Please design the cross tie between the two side rails of a spraying drone, in the gap between tank and battery.

Datum: x aft from the tank's rear lugs, y from the centre line, z from the rails' top. The battery's front face is at x = 18, and the tank should keep 2 mm of play. The rails' inner faces are at y = ±158, and the tie may be 50 mm deep. At each end two M4 screws come through the rail at (x, z) = (6.5, -8.0) and (9.8, -33.8), and reach 9 mm past its inner face. Cable bushes for 25 mm holes sit at y = ±130, z = -20, facing along x.

The battery guides' toes stand on top at y = ±112, with 0.3 kN each when a battery is dropped in. In a 1 g jolt the full tank pushes 330 N aft at mid-length. 300 a year, and every gram counts.

A flat bar on edge fits the narrow gap: 12 x 40 mm in 6061-T6, sawn to 316 mm so that its ends meet the rails. It leaves 2 mm to the tank's lugs and 4 mm to the battery.

Two 25 mm holes are needed for the cables, so I repeat that hole along the bar with the same drill, nine in all. They take away about 140 g of 410 g. At the middle hole 15 mm of height is left. The tank's 330 N over a 316 mm span makes 26 N m there, and with 360 mm³ that is 72 MPa, well under yield.

The inner holes are 32 mm apart. The last step is 34 mm, which leaves a 9 mm web right under each guide's toe. The ends are tapped M4, 12 mm deep, for screws that enter 9 mm.

CAD program (CadQuery, mm):

```python
"""Mid member. The cross bar between tank and battery.
Drawn from the airframe's origin, on the floor under its middle: the brief's x = 0 and z = 0 lie at x = 116 and z = 484 here; y is the same."""

import math
import cadquery as cq

FRONT, REAR = -1, 1
LEFT, RIGHT = -1, 1
FRAME_LOW = 434
RAIL_W = 20
RAIL_H = 50
RAIL_OUT = 178
RAIL_IN = RAIL_OUT - RAIL_W
RAIL_TOP = FRAME_LOW + RAIL_H
MID_X, MID_T, MID_H = 124, 12, 40
MID_Z = RAIL_TOP - MID_H / 2
MID_HOLES, MID_HOLE_D = (-130, -96, -64, -32, 0, 32, 64, 96, 130), 25
ROOT_X, ROOT_Y, ROOT_Z = {FRONT: -186, REAR: 209}, 172, 466
SWEEP = {FRONT: 37, REAR: 38.5}
DIHEDRAL = {FRONT: 2.6, REAR: 0.7}
HINGE_ROLL = {FRONT: 11, REAR: -11}  # the front arms fold over the rear ones
PIVOT_Y = 32
CLIP_X = {FRONT: MID_X, REAR: -78}  # on the rail, for the arm of that end
CLIP_BASE = 5
CLIP_OUT = 45
CLIP_RISE = 50
CLIP_PITCH = 26
PITCH = {3: 0.5, 4: 0.7, 5: 0.8, 6: 1, 8: 1.25, 12: 1.5, 16: 2}


def sin(angle):
    return math.sin(math.radians(angle))


def cos(angle):
    return math.cos(math.radians(angle))


def tan(angle):
    return math.tan(math.radians(angle))


def tap(body, places, d, depth):
    """Blind threads down the -z of each place, with the tap drill's run-out and point."""
    core, floor = (d - PITCH[d]) / 2, depth + 3 * PITCH[d]
    hole = (
        cq.Workplane("XZ")
        .polyline([(0, 1), (d / 2, 1), (d / 2, -depth), (core, -depth), (core, -floor), (0, -floor - core / tan(70))])
        .close()
        .revolve(360, (0, 0), (0, 1))
        .val()
    )
    for place in places:
        body = body.cut(cq.Workplane(obj=hole.moved(place)))
    return body


def pod_axes(end, side):
    """Along the arm, level across it toward the fold, and up."""
    along = cq.Vector(end * sin(SWEEP[end]) * cos(DIHEDRAL[end]), side * cos(SWEEP[end]) * cos(DIHEDRAL[end]), sin(DIHEDRAL[end]))
    across = cq.Vector(-end * cos(SWEEP[end]), side * sin(SWEEP[end]), 0)
    return along, across, along.cross(across) * end * side


def hinge(end, side):
    along, across, up = pod_axes(end, side)
    fold = across * cos(HINGE_ROLL[end]) + up * sin(HINGE_ROLL[end])
    return cq.Location(cq.Plane(cq.Vector(ROOT_X[end], side * ROOT_Y, ROOT_Z), along, along.cross(fold)))


def folded(end, side, angle):
    """The arm's head, folded by that angle."""
    return hinge(end, side) * cq.Location((0, PIVOT_Y, 0), (0, 0, 1), angle) * cq.Location((0, -PIVOT_Y, 0))


def clip_seat(end, angle):
    """Where the folded right arm passes its clip, and its direction."""
    arm = cq.Plane(folded(end, RIGHT, angle))
    return arm.origin + arm.xDir * (cq.Vector(CLIP_X[end], arm.origin.y, MID_Z) - arm.origin).dot(arm.xDir), arm.xDir


FOLD = {end: min((a / 20 for a in range(2500, 2600)), key=lambda a: abs(clip_seat(end, a)[0].y - RAIL_OUT - CLIP_OUT)) for end in (FRONT, REAR)}


def clip_place(end, side):
    """On the rail's outer face: x toward the folded arm, y outward."""
    seat, way = clip_seat(end, FOLD[end])
    toward = cq.Vector(-way.z, 0, way.x).normalized()
    origin = cq.Vector(seat.x, side * RAIL_OUT, seat.z) - toward * CLIP_RISE
    return cq.Location(cq.Plane(origin, toward, toward.cross(cq.Vector(0, side, 0))))


def clip_screws(end, side):
    return [clip_place(end, side) * cq.Location((x, CLIP_BASE, 0), (1, 0, 0), -90) for x in (-CLIP_PITCH / 2, CLIP_PITCH / 2)]


def mid_holes():
    return [p * cq.Location((0, 0, -CLIP_BASE - RAIL_W)) for side in (LEFT, RIGHT) for p in clip_screws(FRONT, side)]


part = (
    cq.Workplane("XY", origin=(MID_X, 0, MID_Z))
    .box(MID_T, 2 * RAIL_IN, MID_H)
    .faces(">X")
    .workplane(origin=(MID_X, 0, MID_Z))
    .pushPoints([(y, 0) for y in MID_HOLES])
    .hole(MID_HOLE_D)
)
part = tap(part, mid_holes(), 4, 12)

result = part
```
